- Four of these hold a light keypad shell in front of its steel carrier.
- Shell: formed ABS, 3 mm thick, painted outside. Its inner face lies 24 mm in front of the carrier's front face, and the two are parallel.
- Carrier: 3 mm steel with a 4.5 mm hole on the boss's axis, reached from behind.
- Nothing may show on the shell's front.
- Load: the shell's own weight and a hand that tugs at it. It comes off for service now and then.
- 800 a year.

Since the front has to stay unbroken, the boss is bonded inside the shell and screwed from behind. ABS on ABS takes a solvent bond, and a 12 mm end face gives it 113 mm².

The length is the gap, 24 mm. A 3.3 mm hole, 20 mm deep, takes a 4.2 × 19 tapping screw. The carrier uses 3 mm of that, which leaves 16 in plastic and 4 mm of free depth at the tip. The last 4 mm of the boss stay solid, so neither screw nor adhesive gets through. Round the hole there are 4.3 mm of wall against splitting.

It's a cylinder with one hole, so I turn it from rod in one clamping; 800 a year don't pay for a mould.

The model, in CadQuery:

```python
"""Shell boss."""

import cadquery as cq

WALL = 3
KEYPAD_Y = -185
CARRIER_Y = -155
CARRIER_T = 3


def boss(d, length):
    """Bonded into a formed cover; takes a 4.2 mm tapping screw at z = 0."""
    bore = cq.Workplane("XY").circle(1.65).extrude(20)
    return cq.Workplane("XY").circle(d / 2).extrude(length).cut(bore)


result = boss(12, CARRIER_Y - CARRIER_T - KEYPAD_Y - WALL)
```
